The cable outlet of a training machine turns about an upright pivot. Two of these plates, 25.4 mm apart, carry its two pulleys.

Datum: the pivot's axis at mid-height; forward and up are positive.

- Pivot tube: 25.4 mm outside diameter, from -34 to +34 mm. The plates are joined to its sides.
- Pulley axles, M10: one 67 forward and 14 up, the other 37 forward and 100 up. The pulleys are 88.9 mm in diameter.
- The fixed fork that holds the pivot has 25 mm wide ears, starting 38.5 mm above and below the datum. Above the upper ear, the bolt's head reaches 53.3 mm.
- The outlet turns 90° one way and 125° the other without touching the ears.
- The cable leaves forward at 63 up. A 38 mm rubber stop on it must come to rest on the plates' front edges, about 140 forward.
- Cable tension: 360 N, in any direction.
- Users' hands come near; 4,800 plates a year.

A flat plate does everything here, so it is laser cut from 3.04 mm S235, tumbled, welded to the pivot tube and powder coated.

The front is a half circle of radius 86 mm that reaches 140 mm forward. It covers the lower pulley's front and gives the rubber stop two smooth edges to land on.

The straight rear edge lies on the pivot's axis, so it can be welded along the tube's full 68 mm. The lower edge is level with the tube's end, 4.5 mm clear of the lower ear.

The upper ear and bolt head need a notch, open to the rear: 38 mm high and 57 mm deep. At 125° the ear reaches only about 26 mm into it. Its inner corners are rounded to 10 mm.

Beside the notch about 81 mm of plate remains. An upward pull puts 360 N on each plate, 61 mm off that section's centre, which makes only about 8 MPa.

CAD program (FreeCAD, mm):

```python
"""Swivel cheek. Seen from the side, the origin is the brief's datum, but forward is -Y; up is +Z."""

import FreeCAD as App
import Part
from FreeCAD import Vector

SHEET = 3.04
BOLT_HOLE = 11
PITCH_R = 37
PIVOT_L = 68
SWIVEL_R, SWIVEL_Y, NOTCH_L, NOTCH_H = 86, -54, 57, 38
OUTLET_PULLEYS = ((-67, 14), (-PITCH_R, 100))

low, top = -PIVOT_L / 2, 2 * SWIVEL_R - PIVOT_L / 2
points = [
    Vector(-SHEET / 2, y, z)
    for y, z in [(SWIVEL_Y, low), (0, low), (0, -low), (-NOTCH_L, -low), (-NOTCH_L, NOTCH_H - low),
                 (0, NOTCH_H - low), (0, top), (SWIVEL_Y, top)]
]
arc = Part.Arc(points[-1], Vector(-SHEET / 2, SWIVEL_Y - SWIVEL_R, low + SWIVEL_R), points[0])
outline = Part.Wire(Part.makePolygon(points).Edges + [arc.toShape()])
cheek = Part.Face(outline).extrude(Vector(SHEET, 0, 0))

# the notch's inner corners and the two corners of the arm above it
corners = []
for edge in cheek.Edges:
    c = edge.CenterOfMass
    across = abs(c.x) < 0.01  # edges through the sheet are centred on X = 0
    if across and (c.z > PIVOT_L and c.y > SWIVEL_Y / 2 or abs(c.y + NOTCH_L) < 0.01):
        corners.append(edge)
cheek = cheek.makeFillet(10, corners)

bolt_holes = [
    Part.makeCylinder(BOLT_HOLE / 2, 2 * SHEET, Vector(-SHEET, y, z), Vector(1, 0, 0))
    for y, z in OUTLET_PULLEYS
]

result = cheek.cut(bolt_holes)
Part.show(result)
```
